Eight insulated wires, each 0.56 mm across, must be held in order while they are pushed together into the bores of an RJ45 plug. The bores are 0.62 mm wide and start at the floor of a pocket 8.8 x 2.7 mm; measured from the pocket's centre they sit at 1.02 mm pitch across, alternately 0.55 mm below and above the middle, and free room behind the floor ends after 2.8 mm. If the part could go in upside down, the wiring order would be reversed, so that must be impossible. It carries no load once inside, must be V-0 and is made 600,000 times a year.

The wires are threaded by hand or machine, so easy entry matters more than strength. I choose V-0 polycarbonate, injection moulded round eight pins and pulled along the holes.

The block is 8.6 x 2.5 mm, which leaves 0.1 mm all round in the pocket, and 2.2 mm long, so the pins stay short. Its holes are 0.62 mm like the bores they feed, with a 0.15 mm chamfer at the rear where the wires enter. Ahead of the chamfer, the thinnest wall, between a hole and the long outer face, is 1.25 - 0.55 - 0.31 = 0.39 mm.

The staggered pattern looks the same after half a turn. One corner is therefore cut by 0.8 mm, at the end where the outermost hole lies in the lower row and leaves room above it. The pocket has to copy that cut.

The model, in OpenSCAD:

```openscad
/*
Load bar. Seen from the front, x runs to the right, y to the rear and z up.

The pocket's centre is at x = 0, z = 3.3, and its floor at y = 4.3.
*/

$fn = 96;

HEIGHT = 6.6;
PITCH = 1.02;
AXIS_Z = HEIGHT / 2;
BORE_D = 0.62;
LEAD = 0.15;
ROWS_Z = [2.75, 3.85];
BAR_W = 8.6;
BAR_H = 2.5;
BAR_Y = 4.3;
BAR_L = 2.2;
KEY = 0.8;  // one corner is cut, so that it goes in one way only
CORNER_R = 0.2;
PINS = [for (k = [0:7]) [(k - 3.5) * PITCH, ROWS_Z[k % 2]]];
eps = 0.01;

module bar_profile() {
    x = BAR_W / 2;
    y = BAR_H / 2;
    hull() {
        for (p = [[-1, -1], [1, -1], [1, 1]])
            translate([p[0] * (x - CORNER_R), p[1] * (y - CORNER_R)])
                circle(r = CORNER_R);
        polygon([[0, 0], [-x + KEY, y], [-x, y - KEY]]);
    }
}

// Bore with its lead-in at z = 0
module bore() {
    r = BORE_D / 2;
    rotate_extrude()
        polygon([
            [0, -eps],
            [r + LEAD + eps, -eps],
            [r, LEAD],  // lead-in for the cores
            [r, BAR_L + eps],
            [0, BAR_L + eps]
        ]);
}

module bar() {
    translate([0, BAR_Y + BAR_L, 0])
        rotate([90, 0, 0])
            difference() {
                translate([0, AXIS_Z, 0])
                    linear_extrude(height = BAR_L)
                        bar_profile();
                for (p = PINS)
                    translate([p[0], p[1], 0])
                        bore();
            }
}

bar();
```
